Guide the 8 mm zinc-plated steel stem of a mower's caster, which swivels endlessly and drops when the mower is lifted. Heights are from the mouth of its socket, which opens downward, 24 mm across and narrowing upward by 0.55° a side. A 15.5 mm washer fixed on the stem has its underside at 30.7 mm and must be stopped after an 8 mm drop; the rod's cross run lies 9 mm below the mouth. A hole for a 3.5 mm thread-forming screw is 23 mm behind the stem. The face round the mouth is flat and 30 mm across; behind it a rim 2.8 mm high, which starts 19 mm from the stem, encloses a tail 14.8 mm wide that ends 30.4 mm behind. The wheel meets the lawn 110 mm below and 21 mm behind the stem, with 40 N upward, carried by the stem's cap, and 25 N of drag. There is dirt and no grease; 60,000 a year.

Steel turning in plastic without grease calls for acetal, and the shape suits a simple two-part mould.

The tube's top is at 22.7 mm, exactly where the washer has to stop. Below, a collar reaches 3.5 mm under the mouth, which gives 26 mm of guide. The wheel's loads then press on the upper end with (25 × 106.5 + 40 × 21) / 26 = about 135 N, which acetal carries easily.

The bore is drafted from 8.2 mm at the bottom to 8.7 mm at the top. The stem can lean by about one degree, which a caster on grass tolerates.

A solid plug 24 mm across would sink as it cools. A ring-shaped hollow leaves two tubes with walls of 1.9 to 2.5 mm, joined by four ribs. The 2.5 mm flange runs back to the single screw, which keeps the bush both in place and from turning. On each side where the tail begins, its outline has corner radii of 9 mm and 3 mm, which take up 8.3 mm of the 8.5 mm edge that they share. A radius of 12 mm in place of the 9 mm would overlap the other by 1.9 mm and leave a notch that long and at most 0.14 mm wide, which no mould can form.

CAD program (FreeCAD, mm):

```python
"""Caster bush. Heights z are from the lawn, so the socket's mouth lies at HIGH_Z; the stem stands on the z axis, and x points forward."""

import math
import FreeCAD as App
import Part
from FreeCAD import Vector

CASTER_DROP = 8
HIGH_Z = 110
ROD_D = 8
SOCKET_D = 24
STEM_CAP_Z = 142
PUSH_WASHER_T = 1.3
BUSH_SCREW = 23  # behind the stem


def tan(degrees):
    return math.tan(math.radians(degrees))


def oblong(x0, x1, y0, y1, z):
    return Part.makePolygon([Vector(x0, y0, z), Vector(x1, y0, z), Vector(x1, y1, z), Vector(x0, y1, z), Vector(x0, y0, z)])


def contour(corners, z=0):
    """The closed wire through corners (x, y, radius)."""
    spots = [Vector(x, y, z) for x, y, r in corners]
    turns = []
    for k, spot in enumerate(spots):
        into = (spot - spots[k - 1]).normalize()
        out = (spots[(k + 1) % len(spots)] - spot).normalize()
        r = corners[k][2]
        half = math.acos(into.dot(out)) / 2
        turns.append([spot - into * (r * math.tan(half)),
                      spot + (out - into).normalize() * (r / math.cos(half) - r),
                      spot + out * (r * math.tan(half))])
    edges = []
    for turn, after in zip(turns, turns[1:] + turns[:1]):
        edges.append(Part.Arc(*turn).toShape())
        if (turn[-1] - after[0]).Length > 1e-6:
            edges.append(Part.LineSegment(turn[-1], after[0]).toShape())
    return Part.Wire(edges)


def slab(x0, x1, y0, y1, z0, z1, draft=1.0):
    """An outline drawn at z0 and carried to z1, narrowing by the draft."""
    d = tan(draft) * abs(z1 - z0)
    return Part.makeLoft([oblong(x0, x1, y0, y1, z0), oblong(x0 + d, x1 - d, y0 + d, y1 - d, z1)], True, True)


def peg(x, y, z0, z1, d, draft=1.0):
    """A boss or a core pin of diameter d at z0, narrowing toward z1."""
    h = abs(z1 - z0)
    base, way = Vector(x, y, z0), Vector(0, 0, math.copysign(1, z1 - z0))
    if not draft:
        return Part.makeCylinder(d / 2, h, base, way)
    return Part.makeCone(d / 2, d / 2 - tan(draft) * h, h, base, way)


def turned(shape, count):
    """Copies of the shape at even steps about z."""
    return [shape.rotated(Vector(0, 0, 0), Vector(0, 0, 1), 360 * k / count) for k in range(count)]


def bush_flange(z):
    return contour([(15, 15, 14.9), (-13, 15, 9), (-16, 7, 3), (-BUSH_SCREW - 7, 7, 6.9), (-BUSH_SCREW - 7, -7, 6.9), (-16, -7, 3), (-13, -15, 9),
                    (15, -15, 14.9)], z)


top = STEM_CAP_Z - PUSH_WASHER_T - CASTER_DROP
bush = Part.Face(bush_flange(HIGH_Z - 2.5)).extrude(Vector(0, 0, 2.5))
bush = bush.multiFuse([peg(0, 0, HIGH_Z - 1, top, SOCKET_D - 0.15, 0.55),
                       Part.makeCone(10, 13, 1.1, Vector(0, 0, HIGH_Z - 3.5))]).removeSplitter()
bush = bush.cut(peg(0, 0, top + 1, HIGH_Z - 0.5, 19.6, 0.6).cut(peg(0, 0, HIGH_Z - 1, top + 2, 13.2, 0.6)))
bush = bush.multiFuse(turned(slab(6, 10.5, -0.9, 0.9, HIGH_Z - 1, top - 1, 0.6), 4)).removeSplitter()
bush = bush.cut(peg(0, 0, HIGH_Z - 4, top + 1, ROD_D + 0.2, -0.5))
bush = bush.cut(peg(-BUSH_SCREW, 0, HIGH_Z - 4, HIGH_Z + 1, 3.9, 0))

result = bush.removeSplitter()
Part.show(result)
```
